The upper shaft of our wax mill takes the crank's torque at one end and passes half of it on at the other. Positions are from the roller's mid-length, with the timing end negative.

- Roller: aluminium, bore 42 mm, 196.5 mm long, centred, key 12 × 8 × 50. It must never shift.
- Bushes: bore 25 mm, from 159.9 to 202.9 mm at both ends. The timing end locates the shaft; the other needs 2 mm of room.
- Timing gear: bore 25 mm, from −203 to −223 mm. It swivels on the shaft for adjustment.
- Phasing block: bore 25 mm, from −223 to −239 mm, held by two opposed M6 screws at −231 mm.
- Reduction gear: bore 22 mm, 20 mm wide, from 205 mm, tight, key 6 × 6 × 20.

In a jam, 95 N m enters at the reduction gear and 47 N m leaves at the phasing block. The roller is pushed up with 2 kN, and bending opens a 0.2 mm gap. Conditions are damp. Build rate: 600 a year.

Since the roller must never shift, it is shrunk on against a shoulder. The seat is 42.05 mm, 0.05 mm over the bore. Heating the aluminium by 100 °C opens the bore by about 0.1 mm, enough to slip it on. The shoulder is 50 mm in diameter, and the neck on the other side is 40 mm so that the roller can pass. Both are thick because the gap is sensitive to bending.

The shaft is C45, turned between centres, ground and zinc plated. One 24.96 mm diameter serves the timing-end bushes, the swivelling gear and the phasing block. Two flats, 23 mm apart and 8 mm long, give the block's screws a seat and keep their burrs below the running diameter.

At the crank end the shoulder stands 2 mm clear of the bush. The gear seat is 22.04 mm for a tight fit. Under its 3.5 mm keyway, an 18.5 mm core sees 16 × 95 000 / (π × 18.5³) = 76 MPa in a jam, well within C45.

CAD program (FreeCAD, mm):

```python
"""Upper shaft."""

from math import pi, radians, sqrt, tan

import FreeCAD as App
import Part
from FreeCAD import Vector

ROLLER_D = 86
ROLLER_BORE = 42
CELLS = 50  # 5.4 mm worker cells round the roller
CELL_CORNER = pi * ROLLER_D / CELLS / sqrt(3)
RING_PITCH = 1.5 * CELL_CORNER
RINGS = 42
ROLLER_L = RINGS * RING_PITCH
FRAME_L = 400
BASE_Z = 4
TOP_Z = 209
UPRIGHT_T = 30
DRAFT = 1
LEAN = (TOP_Z - BASE_Z) * tan(radians(DRAFT))
UPRIGHT_Y = FRAME_L / 2 - LEAN - UPRIGHT_T / 2
BLOCK_L = 36
BUSH_BORE = 25
BUSH_FLANGE_T = 3.5
END_FLOAT, END_ROOM = 0.05, 2  # the timing end locates the shaft; at the crank end it is free to grow
THRUST_Y, GEAR_Y = (UPRIGHT_Y + side * (BLOCK_L / 2 + BUSH_FLANGE_T + END_FLOAT / 2) for side in (-1, 1))
FREE_Y, DRIVE_Y = THRUST_Y - END_ROOM, GEAR_Y + END_ROOM
GEAR_T = 20
GEAR_BORE = 22
GEAR_FACE = GEAR_Y + GEAR_T
GEAR_KEY = 6, 6, 20, 3.5, 2.8
ROLLER_KEY = 12, 8, 50, 5, 3.3
PHASER_T = 16
SHAFT_FLATS, SHAFT_FLAT_L = 23, 8  # under the set screws
RUN = 0.04
TIGHT = 0.04
ROLLER_TIGHT = 0.05
KEY_TIGHT = 0.03
UPPER_ENDS = (-242, 226)
CENTRE_HOLE, WIDE_CENTRE_HOLE = (4, 9, 10), (6, 16, 16)  # pilot, mouth of the 60 degree cone, depth
JOURNAL_D = BUSH_BORE - RUN
SHOULDER_D, NECK_D = 50, 40  # of the upper shaft, on each side of its roller
UPPER_STEPS = [(JOURNAL_D, -THRUST_Y), (SHOULDER_D, -ROLLER_L / 2), (ROLLER_BORE + ROLLER_TIGHT, ROLLER_L / 2), (NECK_D, FREE_Y),
               (JOURNAL_D, DRIVE_Y), (GEAR_BORE + TIGHT, UPPER_ENDS[1])]
UPPER_KEY_Y = UPPER_ENDS[1] - GEAR_KEY[2] / 2
PHASER_Y = -GEAR_FACE - PHASER_T / 2


def stepped(start, steps):
    """Half section (radius, z) of a shaft with chamfered outer corners; a step is a diameter and the z where it ends."""
    points, sizes = [], [0, *(d for d, _ in steps), 0]
    for before, (d, end), after in zip(sizes, steps, sizes[2:]):
        lead, tail = (min(1, (d - other) / 4) if other else 1 for other in (before, after))
        points += [(d / 2 - lead, start), (d / 2, start + lead)] if lead > 0 else [(d / 2, start)]
        points += [(d / 2, end - tail), (d / 2 - tail, end)] if tail > 0 else [(d / 2, end)]
        start = end
    return points


UPPER_SECTION = stepped(UPPER_ENDS[0], UPPER_STEPS)


def turned(section):
    outline = [(0, section[0][1]), *section, (0, section[-1][1]), (0, section[0][1])]
    wire = Part.makePolygon([Vector(r, 0, z) for r, z in outline])
    return Part.Face(wire).revolve(Vector(0, 0, 0), Vector(0, 0, 1), 360)


def centre_hole(z, direction, hole):
    pilot, mouth, depth = hole
    start, axis = Vector(0, 0, z), Vector(0, 0, direction)
    drill = Part.makeCylinder(pilot / 2, depth, start, axis)
    cone = Part.makeCone(mouth / 2, 0, mouth / 2 / tan(radians(30)), start, axis)
    return drill.fuse(cone)


def key_seat(d, key, length, width, z=0):
    """Where a key lies in a shaft of that diameter: on +X, its length along Z."""
    x, r = d / 2 - key[3], width / 2
    low, high = z - length / 2, z + length / 2
    a, b = Vector(x, -r, low + r), Vector(x, -r, high - r)
    c, d = Vector(x, r, high - r), Vector(x, r, low + r)
    wire = Part.Wire([
        Part.LineSegment(a, b).toShape(),
        Part.Arc(b, Vector(x, 0, high), c).toShape(),
        Part.LineSegment(c, d).toShape(),
        Part.Arc(d, Vector(x, 0, low), a).toShape(),
    ])
    return Part.Face(wire).extrude(Vector(ROLLER_KEY[1], 0, 0))


def shaft_body(section, first_hole, gear_key_z):
    """A shaft with its centre holes, the roller's keyway, and the gear's tight keyway open to the end."""
    body = turned(section)
    body = body.cut(centre_hole(section[0][1], 1, first_hole))
    body = body.cut(centre_hole(section[-1][1], -1, CENTRE_HOLE))
    roller_keyway = key_seat(ROLLER_BORE, ROLLER_KEY, ROLLER_KEY[2], ROLLER_KEY[0])
    gear_keyway = key_seat(GEAR_BORE, GEAR_KEY, GEAR_KEY[2] + 2 * GEAR_KEY[0], GEAR_KEY[0] - KEY_TIGHT,
                           gear_key_z + GEAR_KEY[0])
    return body.cut(roller_keyway).cut(gear_keyway)


result = shaft_body(UPPER_SECTION, WIDE_CENTRE_HOLE, UPPER_KEY_Y)
for x in (SHAFT_FLATS / 2, -SHAFT_FLATS / 2 - BUSH_BORE):
    corner = Vector(x, -BUSH_BORE / 2, PHASER_Y - SHAFT_FLAT_L / 2)
    result = result.cut(Part.makeBox(BUSH_BORE, BUSH_BORE, SHAFT_FLAT_L, corner))
result = result.removeSplitter()

Part.show(result)
```
